- Round cover over a status light on the side of a mobile robot; people must see the glow from along the corridor.
- Datum: centre of the light, on the outer face of a flat steel skirt 1.5 mm thick.
- Under it: an LED ring, 100 to 150 mm across and 4 mm high, stuck to the skirt.
- The skirt has three 3.4 mm holes on an 86 mm radius, at 90°, 210° and 330°, reached from behind with 2.9 x 9.5 mm tapping screws.
- A scanner slot ends 142 mm from the centre and must stay open.
- It may stand out 20 mm at most.
- Brushed by trolleys and door frames; wiped with cleaning agents.
- 200 needed each year.

The cover must pass light and survive being brushed by trolleys. Polycarbonate does both, in a translucent grade. Neutral cleaning agents do it no harm, but strongly alkaline ones and many solvents crack it, first at the bosses, where the screws keep it under stress. The robot's manual must rule those out. Injection moulding gives the shape, the screw bosses and the surface in one step, and 200 a year over a long contract carries a simple two-part mould.

It is 206 mm across and 14 mm high, with an edge that slopes at 45° so that a door frame slides off instead of catching. The slope starts 1 mm above the skirt: if it started at 5 mm, a frame that rubs along the skirt would catch on the upright part below. The 1 mm that is left keeps the rim from being a knife edge, and is low enough for a frame's rounded corner to ride over. The wall is 3 mm, on the slope too. That leaves 7 mm between the LEDs and the inner face, which helps to blur the single points.

Three 7 mm bosses stand on the 86 mm radius, 7.5 mm clear of the LED ring. Their 10 mm deep holes taper from 2.5 to 2.2 mm and take the 8 mm of screw that passes the skirt, so no fixing shows outside. Side faces and bosses have draft for release.

The model, in OpenSCAD:

```openscad
// Side light.

$fn = 96;

LIGHT_D = 206;
LIGHT_HIGH = 14;
LIGHT_WALL = 3;
LIGHT_FOOT = 1;  // height of the rim below the 45 degree slope
LIGHT_SCREW_R = 86;
MOULD_DRAFT = 0.75;
eps = 0.01;

inner = LIGHT_D + 2 * LIGHT_FOOT - 2 * sqrt(2) * LIGHT_WALL;  // across the inner slope at the skirt, one wall behind the outer slope

// Places the children on a pitch circle.
module circle_of(pcd, count, start = 0) {
    for (k = [0 : count - 1])
        rotate([0, 0, start + 360 * k / count])
            translate([pcd / 2, 0, 0])
                children();
}

// A round piece, from the (diameter, z) corners of half its section.
module section(points) {
    rotate_extrude($fn = 360)
        polygon([for (p = points) [p[0] / 2, p[1]]]);
}

// A round feature of a moulding that widens upward.
module drafted(d, high) {
    cylinder(r1 = d / 2, r2 = d / 2 + high * tan(MOULD_DRAFT), h = high);
}

module cover() {
    difference() {
        union() {
            section([
                [0, LIGHT_HIGH],
                [LIGHT_D - 2 * (LIGHT_HIGH - LIGHT_FOOT), LIGHT_HIGH],
                [LIGHT_D - 0.03, LIGHT_FOOT],
                [LIGHT_D, 0],
                [inner, 0],
                [inner - 2 * (LIGHT_HIGH - LIGHT_WALL), LIGHT_HIGH - LIGHT_WALL],
                [0, LIGHT_HIGH - LIGHT_WALL]
            ]);
            circle_of(2 * LIGHT_SCREW_R, 3, 90)
                drafted(7, LIGHT_HIGH - 1);
        }
        // screw holes
        circle_of(2 * LIGHT_SCREW_R, 3, 90)
            translate([0, 0, -eps])
                cylinder(r1 = 1.25, r2 = 1.1, h = 10 + eps);
    }
}

cover();
```
